This part ties a walking robot's two hip-roll drives to its upper frame. Datum: midway between the hips, x left, z up.

- Drives, from the front, at x ±105, z 0: pilot 85 e8, 8 long; eight M4 threads on a 95 circle, one on the x axis. Each passes 80 N m.
- 1 mm behind each pilot's end turns a lug 18 wide, reaching 59 from the axis. From pointing outward it goes 80° up and 22° down. Sleeved pins (6 × 18, sleeve 12) on radius 56 stop it 2° later.
- Side plates behind, x ±149.5: M4 at z 80, 113, 137.
- Handles on the end faces, x ±153.5: M4 at z 119, 129.
- Front, M3: circuit board 128 × 78 about z 97; sensor x ±16, z 34; resistor (−19.9, −14.7), (19.9, 6.7); guards 58 from each drive axis at −54° and −112°. M4 posts: x ±45, z 5.
- Two 16 × 8.5 sockets are reached at x ±11, z 86.
- Cables run through to the rear at z 116 to 117: 4.5 thick at x ±6, 7 at x ±104, 3 at x ±122.

50 a year.

The plate must hold two drive axes parallel and pass 80 N m from each, so I mill it from 7075 plate and bore both pilots in one set-up. It is 8 mm thick, the length of the pilots.

Per screw the torque makes a force of only 80/(8 × 0.0475) = 211 N. The M4 heads are sunk 4.2 mm into the back, because the lug turns 1 mm behind them. Lobes of 65 mm radius leave 22.5 mm of metal round each bore.

For the stops, half the lug plus the sleeve's radius is 15 mm, or 15.5° at radius 56. With the 2° overrun, the pins stand at 97.5° and −39.5° from outward. Their bores are 5.98 mm for a press fit.

Between the fixings, pockets 6 mm deep leave a 2 mm web, and four windows save mass and pass cables. The window at z 86 is 48 × 16 mm and opens both sockets. The handle threads run 11 mm into the edges.

The model, in CadQuery:

```python
"""Hip plate. y runs to the rear: the drives seat on the front face, at y -86. Below the three upper windows, the only opening for cables is the one at the two sockets."""

import math
import cadquery as cq

HIP_X = 105
ROLL_RANGE = (-80, 22)
BODY_X = 157
NOTCH = ((133, -6), (114, -6), (98, 21), (151, 57), (BODY_X, 69))
GUARD_SCREW_R = 58
GUARD_SCREW_ANGLES = (-54, -112)
HANDLE_Y = -14
HANDLE_SPAN = 136
HANDLE_SCREWS_Z = (119, 129)
CLEAR = {2.5: 2.9, 3: 3.4, 4: 4.5, 5: 5.5}
PITCH = {2.5: 0.45, 3: 0.5, 4: 0.7, 5: 0.8, 6: 1}
COUNTERBORE = {3: 6, 4: 8, 5: 9.5}
LEAD = 0.5
PRESS = 0.02
HIP_STOP_PIN, HIP_STOP_SLEEVE, STOP_BEYOND = (6, 18), (12, 9), 2  # padded, hardened pins end each hip's travel so many degrees past its range
NOSE_D, NOSE_Z, MOUNT_Z = 85, 1, 9  # the H8/e8 pilot
MOUNT_R = 47.5
MOUNT_COUNT = 8
ROLL_FACE_Y = -77
LINK_T = MOUNT_Z - NOSE_Z
ROLL_STOP_R = 56
ROLL_LUG = (59, 18)
PLATE_Y, FRAME_X, LOBE_R, PLATE_TOP = ROLL_FACE_Y - MOUNT_Z, 153.5, 65, 143
PLATE_ARCH, PLATE_NECK = ((39, -30), (71, -LOBE_R)), (53, 10)  # the neck's angle on the lobe, and its radius
PLATE_WINDOWS = (((0, 122), (104, 24)), ((107, 122), (58, 24)), ((-107, 122), (58, 24)), ((0, 86), (48, 16)))
PLATE_POCKETS, PLATE_WEB = (((0, 85), (108, 38)), ((99, 85), (50, 36)), ((-99, 85), (50, 36)), ((37, 38), (22, 40)), ((-37, 38), (22, 40))), 2
SIDE_X = FRAME_X - 4
SIDE_SCREWS_Z = (113, 137)
GUSSET_SCREW_Z = 80
IMU_Z = 34
IMU_SCREWS = 32
RESISTOR_Z = -4
RESISTOR_SCREWS = (39.7, 21.4)
POWER_Z = 97
POWER_SCREWS = (128, 78)
FACE_POST = (45, 5)


def both(points):
    return [*points, *[(-x, z) for x, z in reversed(points)]]


def polar(r, angle, centre=(0, 0)):
    return (centre[0] + r * math.cos(math.radians(angle)), centre[1] + r * math.sin(math.radians(angle)))


def ring_of(r, count, centre=(0, 0)):
    return [polar(r, 360 * k / count, centre) for k in range(count)]


def corners(size, centre=(0, 0)):
    return [(centre[0] + i * size[0] / 2, centre[1] + j * size[1] / 2) for i in (-1, 1) for j in (-1, 1)]


def rounded_block(centre, size, radius, depth):
    """A block with rounded corners, from the front face to depth."""
    return (
        cq.Workplane("XZ", origin=(centre[0], PLATE_Y, centre[1]))
        .rect(*size)
        .extrude(-depth)
        .edges("|Y")
        .fillet(radius)
    )


def upright(x, z):
    """Selects the edge through the plate's thickness at x, z."""
    return cq.selectors.NearestToPointSelector((x, PLATE_Y + LINK_T / 2, z))


HANDLE_FEET = [HANDLE_Y + way * HANDLE_SPAN / 2 for way in (-1, 1)]
GUARD_SCREWS = [polar(GUARD_SCREW_R, angle, (HIP_X, 0)) for angle in GUARD_SCREW_ANGLES]
MOUNT_HOLES = ring_of(MOUNT_R, MOUNT_COUNT, (HIP_X, 0))
MOUNT_SUNK = 4.2


def stop_angle(r, half_width=0):
    """From a lug's middle line at the end of the range to the axis of its stop pin."""
    return STOP_BEYOND + math.degrees(math.asin((HIP_STOP_SLEEVE[0] / 2 + half_width) / r))


ROLL_STOPS = [polar(ROLL_STOP_R, way * stop_angle(ROLL_STOP_R, ROLL_LUG[1] / 2) - end, (HIP_X, 0)) for way, end in zip((1, -1), ROLL_RANGE)]
PLATE_BACK_Y = PLATE_Y + LINK_T
SIDE_SCREWS, GUSSET_SCREWS = both([(SIDE_X, z) for z in SIDE_SCREWS_Z]), both([(SIDE_X, GUSSET_SCREW_Z)])
RESISTOR_HOLES = corners(RESISTOR_SCREWS, (0, RESISTOR_Z))[::3]
POWER_HOLES = corners(POWER_SCREWS, (0, POWER_Z))
IMU_HOLES = both([(IMU_SCREWS / 2, IMU_Z)])
FACE_POSTS = both([FACE_POST])
HANDLE_THREAD = 11

face = cq.Workplane("XZ", origin=(0, PLATE_Y, 0))
back = cq.Workplane(cq.Plane(origin=(0, PLATE_BACK_Y, 0), xDir=(-1, 0, 0), normal=(0, 1, 0)))
flank = cq.Workplane("YZ", origin=(FRAME_X, 0, 0))
neck = polar(LOBE_R, PLATE_NECK[0], (HIP_X, 0))

# One half with its handle threads, drilled three pitches deeper, then mirrored
plate = (
    cq.Workplane("XZ", origin=(0, PLATE_Y, 0))
    .moveTo(0, PLATE_ARCH[0][1])
    .lineTo(*PLATE_ARCH[0])
    .lineTo(*PLATE_ARCH[1])
    .lineTo(HIP_X, -LOBE_R)
    .threePointArc((HIP_X + LOBE_R, 0), neck)
    .lineTo(FRAME_X, NOTCH[-1][1] + 1)
    .lineTo(FRAME_X, PLATE_TOP)
    .lineTo(0, PLATE_TOP)
    .close()
    .extrude(-LINK_T)
    .edges(upright(*PLATE_ARCH[0])).fillet(9)
    .edges(upright(*PLATE_ARCH[1])).fillet(9)
    .edges(upright(*neck)).fillet(PLATE_NECK[1])
    .copyWorkplane(flank)
    .pushPoints([(HANDLE_FEET[0], z) for z in HANDLE_SCREWS_Z])
    .cboreHole(round(4 - PITCH[4], 2), 4, HANDLE_THREAD, HANDLE_THREAD + 3 * PITCH[4])
    .mirror("YZ", union=True)
)

for centre, size in PLATE_WINDOWS:
    plate = plate.cut(rounded_block(centre, size, 6.5, LINK_T))
for centre, size in PLATE_POCKETS:
    plate = plate.cut(rounded_block(centre, size, 9, LINK_T - PLATE_WEB))

# What the plate has for the actuators' bodies: pilot bores and eight M4 each, sunk from the far side
plate = (
    plate.copyWorkplane(face)
    .pushPoints(both([(HIP_X, 0)]))
    .cskHole(NOSE_D, NOSE_D + 2 * LEAD, 90)
    .copyWorkplane(back)
    .pushPoints(both(MOUNT_HOLES))
    .cboreHole(CLEAR[4], COUNTERBORE[4], MOUNT_SUNK)
)

# Stop pins, pressed in from the back
pin_bore = HIP_STOP_PIN[0] - PRESS
plate = (
    plate.copyWorkplane(back)
    .pushPoints(both(ROLL_STOPS))
    .cskHole(pin_bore, pin_bore + 2 * 0.3, 90)
)

for points, d in (
    (SIDE_SCREWS + GUSSET_SCREWS, CLEAR[4]),
    (both(GUARD_SCREWS), CLEAR[3]),
    (POWER_HOLES + IMU_HOLES + RESISTOR_HOLES, 3),
    (FACE_POSTS, 4),
):
    plate = plate.copyWorkplane(face).pushPoints(points).hole(d, LINK_T)

result = plate
```
